Five infrared lamps on a toy quadcopter each light one direction, so that a hand is noticed only on its own side. Each lamp needs a shade that also locates it in the frame.
- Lamp: 3.0 mm across and 5.2 mm long with a domed tip. Its flange is 3.8 mm across and 1 mm thick, at the back.
- Frame seat, for four of the lamps: a round-bottomed pocket, 6.1 mm wide and 2.5 mm long, shared by the lamp's flange and the back of the shade. A channel 5.1 mm wide leads on from it to the front. The fifth lamp sits in a stepped round bore of the same two widths.
- The shade must not slip forward out of the pocket, or off the lamp during assembly.
- It must stop light that leaves the lamp sideways.
- The front may stand no more than 6.5 mm from the back of the lamp's flange.
- It takes the shocks of 1 m falls without loading the lamp's solder joints.
- One million a year.

A soft black part shades the lamp, grips it without glue and cushions it in a fall, so this is a TPE tube. At a million a year it is injection moulded, parted round its collar, with the bore formed by pins from both sides.

The bore is 2.9 mm on a 3.0 mm lamp, enough stretch to hold, with a flared entry at the back. The tube is 4.7 mm long and starts at the front of the flange. The lamp's tip stands 4.2 mm from there, so the sleeve runs 0.5 mm past it and cuts off the sideways light.

A collar, 5.7 mm across and 1 mm thick, lies in the pocket with 0.2 mm a side. Flange and collar together take 2 mm of the pocket's 2.5 mm. The collar is wider than the 5.1 mm channel, so it can't slip forward. The nose is 4.7 mm across and has 0.2 mm a side in the channel.

CAD program (FreeCAD, mm):

```python
"""Sensor sleeve."""

import FreeCAD as App
import Part
from FreeCAD import Vector

LAMP_D = 3
SLEEVE_D, SLEEVE_L, SLEEVE_BORE, COLLAR_D, COLLAR_H = 4.7, 4.7, 2.9, 5.7, 1


def turned(points):
    """A profile of (radius, z) turned about z."""
    corners = [Vector(radius, 0, z) for radius, z in points]
    profile = Part.Face(Part.makePolygon(corners + corners[:1]))
    return profile.revolve(Vector(0, 0, 0), Vector(0, 0, 1), 360)


def make_sensor_sleeve():
    """A soft black tube that narrows an emitter's beam; its collar lies in the frame's pocket.

    z = 0 is the collar's back, which lies on the front of the lamp's flange, 1 mm from the flange's back; the lamp shines toward +z.
    """
    bore = SLEEVE_BORE / 2
    return turned([(bore + 0.3, 0), (COLLAR_D / 2, 0), (COLLAR_D / 2 - 0.02, COLLAR_H), (SLEEVE_D / 2, COLLAR_H), (SLEEVE_D / 2 - 0.05, SLEEVE_L),
                   (bore + 0.05, SLEEVE_L), (bore, LAMP_D), (bore, 0.3)])


result = make_sensor_sleeve()
Part.show(result)
```
